This tube returns cold R134a vapour and some oil from a water chiller's evaporator to its suction accumulator. Datum: cabinet's front left corner on the floor; x right, y back, z up, mm.

**Start:** an elbow on the upright at (253, 154). It can be turned to any heading; its socket lies at z = 512, mouth 23 from the upright, bore 9.62, 7 deep.
**End:** the accumulator's socket, facing up, mouth at (190, 510, 308), bore 9.62, 7 deep. It moves with the rubber-mounted compressor.

The tube gets lagging 6 thick, which needs room too:
- hood underside z = 523.8;
- a hatch that lifts straight up, right edge x = 211, y = 184 to 336;
- behind the tank, free from y = 496 to 547;
- there, a hose 31 across at x = 140, z = 370, and a hot tube at x = 240;
- a 30 mm deck hole over the accumulator, z = 336.

Low side: 16 bar. 400 a year.

The accumulator shakes with the compressor while the elbow stands still, so the line needs a springy part. Behind the tank I fold it into a flat loop with level legs of 150 and 145 mm, 52 mm apart. Up and down movement bends these legs instead of loading the brazed joints. No leg climbs on the way, so oil runs on to the accumulator.

The first leg crosses above the tank at a slant and turns down at x = 195. Aimed straight at the accumulator's x = 190, its lagging would hang over the hatch's rear corner; at 195 it clears by more than 1 mm. The lower leg, at z = 408, leaves 12 mm between its lagging and the hose.

Soft copper tube, 9.52 by 0.75, is bent and torch brazed. At 16 bar it carries 1.6 × 8.02 / (2 × 0.75) = 9 MPa, which is low. The five square bends have a 16 mm radius, 1.7 diameters, with at least 20 mm straight between them for the clamp.

The model, in build123d:

```python
"""Suction line."""

from build123d import *

SOCKET = 7
TUBE_38 = (9.52, 0.75)
LINE_R = 16
BAY_Y = 510
SUCTION = (190, BAY_Y, 190)
ACCUMULATOR_L = 125
COIL_X = 148
COIL_Y = 279
COIL_R = 105
RISER_X = COIL_X + COIL_R
RISER_REACH = 125
RISER_TOP = 496
COIL_OUT = (RISER_X, COIL_Y - RISER_REACH, RISER_TOP)
ACCUMULATOR_Z = SUCTION[2] - SOCKET
SUCTION_DROP = 195  # the line passes beside the hatch, and turns down at this x
ELBOW, SUCTION_WAY = Vector(COIL_OUT) + (0, 0, LINE_R), (Vector(SUCTION_DROP, BAY_Y) - Vector(COIL_OUT[:2])).normalized()
SUCTION_LOOP = [(SUCTION_DROP, ELBOW.Z), (SUCTION_DROP, 460), (45, 460), (45, 408), (SUCTION[0], 408), (SUCTION[0], ACCUMULATOR_Z + ACCUMULATOR_L - SOCKET)]
SUCTION_LINE = [tuple(ELBOW + SUCTION_WAY * LINE_R), *[(x, BAY_Y, z) for x, z in SUCTION_LOOP]]


def pipe(points, d, wall, radius=LINE_R):
    with BuildPart() as part:
        with BuildLine():
            FilletPolyline(*points, radius=radius) if len(points) > 2 else Line(*points)
        with BuildSketch(Plane(points[0], z_dir=Vector(points[1]) - Vector(points[0]))):
            Circle(d / 2)
            Circle(d / 2 - wall, mode=Mode.SUBTRACT)
        sweep()
    return part.part


result = pipe(SUCTION_LINE, *TUBE_38)
```
